We need the pin on which a spraying drone's arm folds up by 90 degrees, a few times a day. Measure from the middle of the fork, along the pin's axis. The fork's cheeks reach from 20.2 to 32 mm on each side. Each holds a plain bush, 10 mm in bore, from 20.7 to 30.7 mm. Between the cheeks swings the arm's tongue, 40 mm wide and bored 10 mm. An M5 set screw, 6 mm long, enters the tongue radially at the middle; it sits flush with a face 10 mm from the axis and must keep the pin in place. Nothing may stand out beyond the cheeks.

If the arm's main lock is left open at full thrust, the pin takes 10 kN from the tongue, half into each bush. Dust, rain and crop chemicals reach it. Quantity: 1,200 a year.

The pin must turn freely in its bushes, stay put in the tongue and survive 10 kN without bending. Each bush's 5 kN acts about 5.7 mm outside the tongue. The weakest section is the 8 mm groove that the set screw needs: 5,000 x 5.7 / 50 mm³ = 570 MPa. Soft stainless steel would yield there, so I use 420, hardened. Hardening moves the metal a little, so the pin is turned with stock left on and then ground.

It is ground to 9.97 mm, which leaves 0.03 mm in the 10 mm bores. At 63 mm long it ends 0.5 mm inside each cheek, yet its full diameter still covers both bushes. A groove at the middle, 6 mm wide and 8 mm in diameter, takes the set screw's tip. The screw thus locks the pin endways, and any burr it raises stays below the ground surface, so the pin can be drawn out again. Both ends are chamfered by 0.6 mm to enter the bushes.

The model, in FreeCAD:

```python
"""Hinge pin."""

import FreeCAD as App
import Part
from FreeCAD import Vector

PIN_D = 10
PIN_PLAY = 0.03
PIN_L = 63
PIN_GROOVE = (8, 6)


def half_section(points):
    """The half section of a turned piece, from (radius, height) corners."""
    corners = [Vector(r, 0, z) for r, z in points]
    return Part.Face(Part.makePolygon(corners + corners[:1]))


PIN_OUTSIDE = [((PIN_D - PIN_PLAY) / 2 - 0.6, -PIN_L / 2), ((PIN_D - PIN_PLAY) / 2, 0.6 - PIN_L / 2), ((PIN_D - PIN_PLAY) / 2, PIN_L / 2 - 0.6), ((PIN_D - PIN_PLAY) / 2 - 0.6, PIN_L / 2)]

pin = half_section([(0, -PIN_L / 2), *PIN_OUTSIDE, (0, PIN_L / 2)]).revolve(Vector(0, 0, 0), Vector(0, 0, 1), 360)

# the set screw bears in this groove
groove_base = Vector(0, 0, -PIN_GROOVE[1] / 2)
groove = Part.makeCylinder(PIN_D, PIN_GROOVE[1], groove_base).cut(
    Part.makeCylinder(PIN_GROOVE[0] / 2, PIN_GROOVE[1], groove_base)
)
pin = pin.cut(groove)

result = pin
Part.show(result)
```
